Design the link between a robot's elbow drive and its forearm frame, 60 a year, the same piece for left and right arms. Measured from the elbow axis, the drive's output face is 44 mm across, with six M3 threads and two 3 mm dowel holes on a 32 mm circle, the dowel holes square to the forearm and the first thread 30° from them; the frame lies against the same plane and has three M4 threads at 62, 87 and 112 mm along the forearm, 9 mm to one side of its centre line, on the other side for the other arm. The drive peaks at 36 N m, a bump may push 60 N sideways at the fingertips 420 mm from the axis, and a cover opening of 33.5 mm radius surrounds the elbow, open on the side where the forearm swings.

The sideways bump decides this one. At the frame's first screw, 62 mm from the axis, it bends the flat plate with 60 x 358 = 21,500 N mm. The plate is 36 mm wide and 4 mm thick, and two screw holes leave 27 mm of width there, or 72 mm³, so the stress is 298 MPa. That would bend 5052 and 6061 aluminium, so I use C45 steel, hardened and tempered. The drive's 36 N m works edgewise and gives only 52 MPa.

The outline is laser cut from 4 mm sheet and stays flat. The elbow end is a disc of 23 mm radius that covers the output's face and clears the opening.

The drive's screw holes are drilled before hardening. The two dowel holes are drilled and reamed to 3 H7 after tempering, because the heat would shift and scale them; at about 250 HB the steel still reams well. If the screws ever slip, each dowel takes 36 / 0.032 = 1.1 kN, which hard steel bears well.

Six 4.5 mm holes lie in two rows, 9 mm each side of the centre line. Each arm uses three, so one part number fits both.

CAD program (FreeCAD, mm):

```python
"""Forearm plate."""

import math
import FreeCAD as App
import Part
from FreeCAD import Vector

BRACKET = 4
FOREARM_PLATE, FOREARM_SCREWS = (120, 36, 23), [(62, -9), (87, -9), (112, -9)]
CLEAR = {2: 2.4, 3: 3.4, 4: 4.5, 5: 5.5, 6: 6.6, 8: 9, 10: 11}
DOWEL_D = 3


def sin(degrees):
    return math.sin(math.radians(degrees))


def cos(degrees):
    return math.cos(math.radians(degrees))


def circle_of(diameter, count, start=0):
    return [(diameter / 2 * cos(start + 360 * k / count), diameter / 2 * sin(start + 360 * k / count)) for k in range(count)]


ARM_DRIVE_OUT = (32, 6, 3, 30, 0)  # bolt circle, count, thread, first angle, first dowel's angle


def through(points, d, t):
    return [Part.makeCylinder(d / 2, t + 2, Vector(x, y, -1)) for x, y in points]


bolt_circle, count, thread, first_bolt, first_dowel = ARM_DRIVE_OUT
FOREARM_BOLTS = through(circle_of(bolt_circle, count, first_bolt), CLEAR[thread], BRACKET)
FOREARM_DOWELS = through(circle_of(bolt_circle, 2, first_dowel), DOWEL_D, BRACKET)

length, width, end = FOREARM_PLATE
x = width / 2
y = math.sqrt(end**2 - x**2)  # where the round end meets the sides
r = 6
k = r * (1 - cos(45))
plan = Part.Wire([edge.toShape() for edge in (
    Part.Arc(Vector(-x, y, 0), Vector(0, -end, 0), Vector(x, y, 0)),
    Part.LineSegment(Vector(x, y, 0), Vector(x, length - r, 0)),
    Part.Arc(Vector(x, length - r, 0), Vector(x - k, length - k, 0), Vector(x - r, length, 0)),
    Part.LineSegment(Vector(x - r, length, 0), Vector(r - x, length, 0)),
    Part.Arc(Vector(r - x, length, 0), Vector(k - x, length - k, 0), Vector(-x, length - r, 0)),
    Part.LineSegment(Vector(-x, length - r, 0), Vector(-x, y, 0)),
)])
plate = Part.Face(plan).extrude(Vector(0, 0, BRACKET))
screws = through([(side * z, s) for s, z in FOREARM_SCREWS for side in (1, -1)], CLEAR[4], BRACKET)
plate = plate.cut(FOREARM_BOLTS + FOREARM_DOWELS + screws)

result = plate
Part.show(result)
```
